Cover strip under the cabinet door at the front of a cart.

- Hides the frame's lower front rail and the ends of its two posts. Heights are from the rail's slot, widths from the cart's centre.
- The rail's slot runs across the front at height 0, between the posts. The posts' own slots are upright, at ±305, and start at height -24. All take M6.
- The cabinet's underside is at height 20, and its door opens just above. The door's face stands 2 mm in front of the rail's.
- The side panels' outer faces are 654 apart.
- It gets kicked and mopped, and must be earthed through one of its screws.
- 20 a year.

A flat strip is enough, because the rail and the two posts back it almost from end to end; folded edges would only add a set-up. Two millimetres of mild steel bring its face flush with the door's.

It is 654 long, so that it covers the side panels' front edges, and 43 high: from the posts' lower ends to 1 mm under the cabinet. The corners are rounded to 2 mm, since shins and mops pass here.

Four 6.6 mm holes lie in one row at height 0. The outer two, at ±305, meet the posts' slots, and the inner two, at ±102, the rail's. That puts a screw about every 203 mm and keeps the strip flat. It is laser-cut and powder coated. One screw gets a toothed washer that bites through the coat for the earth.

CAD program (CadQuery, mm):

```python
"""Sill. z counts from the floor: the rail's slot, height 0 in the brief, is at z = 166. The back lies on x = 0, and the face points to +x."""

import cadquery as cq

FRAME_Y = 325
SHEET = 2
SKIN_Y = FRAME_Y + SHEET
BAR = 40
LEG_Y = FRAME_Y - BAR / 2
LOW_Z = 162
SILL_Z = LOW_Z - BAR / 2
CABINET = 500
CABINET_Z = 436
LEDGE_Z = CABINET_Z - (CABINET + BAR) / 2  # the two rails on which the cabinet stands
CLEAR = {2.5: 2.9, 3: 3.4, 4: 4.5, 5: 5.5, 6: 6.6, 8: 9, 12: 13}

FASCIA_Y = (-LEG_Y, LEG_Y, -LEG_Y / 3, LEG_Y / 3)
TOP_Z = CABINET_Z - CABINET / 2 - 1

result = (
    cq.Workplane("YZ", origin=(0, 0, (SILL_Z + TOP_Z) / 2))
    .rect(2 * SKIN_Y, TOP_Z - SILL_Z)
    .extrude(SHEET)
    .edges("|X")
    .fillet(2)
    .copyWorkplane(cq.Workplane("YZ", origin=(SHEET, 0, LEDGE_Z)))
    .pushPoints([(y, 0) for y in FASCIA_Y])
    .hole(CLEAR[6])
)
```
